A wheel module steers 120° each way, and its flat cable takes up the turn as a spiral on a drum. A fixed housing has to keep the spiral in and hold the cable's outer end. Datum: the steering axis, and the top of the fixed ring below at z = 0.

- Drum: a flange of R37.5 turns at z = 15 to 17; the hub is R16 and reaches z = 28.
- Cable: four bonded leads, 2 mm thick and 8 mm high, standing on the flange. Bends that lie still: R7 or more.
- The cable leaves toward +y, on the +x side in half of the modules and on the -x side in the others.
- The ring has M3 threads at (±35, 68).
- Room: deck underside at z = 30, rails beyond x = ±43, a motor from y = 95. In half of the modules a corner bracket of the frame, up to z = 29, comes within 38.9 mm of the axis on the -y side.
- The cable's pull is light. Dry indoor air.
- Needed: 80 a year.

The spiral needs a round wall outside it, close to the drum but never touching. The wall is 2 mm thick with a 36 mm inner radius, which leaves 0.9 mm to the corner bracket. It starts 1 mm above the flange, and a recess of R38.5 gives the flange 1 mm all round. The top is at z = 28, so the deck, 2 mm above, serves as the lid: an 8 mm high cable can't slip through.

Each outlet is a 2 mm slot that jogs 10 mm sideways with R7 bends. The cable is laid in from above, and the jog grips it without a clamp. Both sides have an outlet, so one part serves left and right modules.

Two arms run to 9 mm bosses on the ring's threads, with the screw heads seated 4 mm above the ring. Recess, slots and tall bosses in one piece suit PA12 powder printing, which needs no supports and, for 80 a year, no mould.

The part in build123d (millimetres):

```python
"""Cable housing. Stands on the swivel ring, round the drum's spiral, with the deck as its lid. Of its two outlets, the one on the side where the module's cable leaves is used."""

import math
from build123d import *

DECK_TOP = 243
SHEET = 3  # thickness of the deck
RAIL = 30
RAIL_TOP = DECK_TOP - SHEET
RAIL_LOW = RAIL_TOP - RAIL
CLEAR = {3: 3.4, 4: 4.5, 5: 5.5, 6: 6.6, 8: 9}
CORE_D = 2
DRUM_Z = 197
DRUM_WALL = 2
DRUM_FLANGE_R = 37.5
DRUM_FLOOR = 30
DRUM_H = 41
DRUM_BOSS = 9
DRUM_GRIP = 4
HOUSING_R, HOUSING_GAP, HOUSING_LEG, OUTLET_Y, OUTLET_JOG, OUTLET_END = 36, 1, (35, 68), 22, 10, 44
STILL_R = 7  # bends in which the leads never move
UP = (Align.CENTER, Align.CENTER, Align.MIN)


def eased(points, closed=True):
    """Lines and arcs (start, end, middle or None) through corners; a corner's third value is a radius, or, if negative, a chamfer."""
    stations = []
    for i, (x, y, *size) in enumerate(points):
        here = Vector(x, y)
        if not size or not closed and i in (0, len(points) - 1):
            stations.append((here, None, here))
            continue
        back, on = ((Vector(*p[:2]) - here).normalized() for p in (points[i - 1], points[(i + 1) % len(points)]))
        half = math.radians(back.get_angle(on)) / 2
        leg = size[0] / math.tan(half) if size[0] > 0 else -size[0]
        middle = here + (back + on).normalized() * (size[0] / math.sin(half) - size[0]) if size[0] > 0 else None
        stations.append((here + back * leg, middle, here + on * leg))
    parts = []
    for i, (start, middle, end) in enumerate(stations):
        parts.append((start, end, middle))
        if closed or i < len(stations) - 1:
            parts.append((end, stations[(i + 1) % len(stations)][0], None))
    return [p for p in parts if (p[0] - p[1]).length > 1e-6]


def outline(points, plane=Plane.XY):
    with BuildSketch(plane) as sketch:
        with BuildLine():
            for start, end, middle in eased(points):
                Line(start, end) if middle is None else ThreePointArc(start, middle, end)
        make_face()
    return sketch.sketch


def groove(points, width):
    """The outline of a groove of even width along points."""
    path = [Vector(*p) for p in points]
    normals = [(b - a).normalized().cross(Vector(0, 0, 1)) for a, b in zip(path, path[1:])]
    shifts = [(a + b) * (width / 2 / (1 + a.dot(b))) for a, b in zip(normals[:1] + normals, normals + normals[-1:])]
    return [(q.X, q.Y) for q in [p + s for p, s in zip(path, shifts)] + [p - s for p, s in zip(path, shifts)][::-1]]


def bent(points, width, r):
    """The same with round corners, of radius r along its middle: a bent sheet, or the way of a flat cable."""
    path = [Vector(*p) for p in points]
    turns = [0, *[(b - a).cross(c - b).Z for a, b, c in zip(path, path[1:], path[2:])], 0]
    radii = [(r + side * math.copysign(width / 2, turn),) if turn else () for side in (1, -1) for turn in turns[::side]]
    return [(*corner, *radius) for corner, radius in zip(groove(points, width), radii)]


HOUSING_LEGS = [(s * HOUSING_LEG[0], HOUSING_LEG[1]) for s in (1, -1)]


def outlet(side):
    """The flat cable's way out of the housing, with a jog that grips it."""
    x = HOUSING_R - CORE_D / 2
    return [(side * x, 0), (side * x, OUTLET_Y), (side * (x - OUTLET_JOG), OUTLET_Y + OUTLET_JOG), (side * (x - OUTLET_JOG), OUTLET_END)]


r, floor, top = HOUSING_R + DRUM_WALL, DRUM_Z + DRUM_FLOOR - RAIL_LOW, DRUM_Z + DRUM_H - RAIL_LOW
with BuildPart() as housing:
    with BuildSketch(Plane.XY.offset(floor - DRUM_WALL)):
        Circle(r)
        Rectangle(2 * r, OUTLET_END, align=(Align.CENTER, Align.MIN))
        with Locations(*HOUSING_LEGS):
            Rectangle(2 * (r - HOUSING_LEG[0]), HOUSING_LEG[1], align=(Align.CENTER, Align.MAX))
    extrude(amount=top - floor + DRUM_WALL)
    Hole(HOUSING_R)
    Cylinder(DRUM_FLANGE_R + HOUSING_GAP, floor + HOUSING_GAP, align=UP, mode=Mode.SUBTRACT)
    for side in (1, -1):
        extrude(outline(bent(outlet(side), CORE_D, STILL_R), Plane.XY.offset(floor)), amount=top, dir=(0, 0, 1), mode=Mode.SUBTRACT)
    with Locations((0, 0, floor)):
        Box(2 * (HOUSING_R - CORE_D / 2), OUTLET_Y - STILL_R, top, align=(Align.CENTER, Align.MIN, Align.MIN), mode=Mode.SUBTRACT)  # blunts the outlets' inner lips
    with Locations(*HOUSING_LEGS):
        Cylinder(DRUM_BOSS / 2, top, align=UP)
        Hole(CLEAR[3] / 2)
        with Locations((0, 0, DRUM_GRIP)):
            Cylinder(6.2 / 2, top, align=UP, mode=Mode.SUBTRACT)

result = housing.part
```
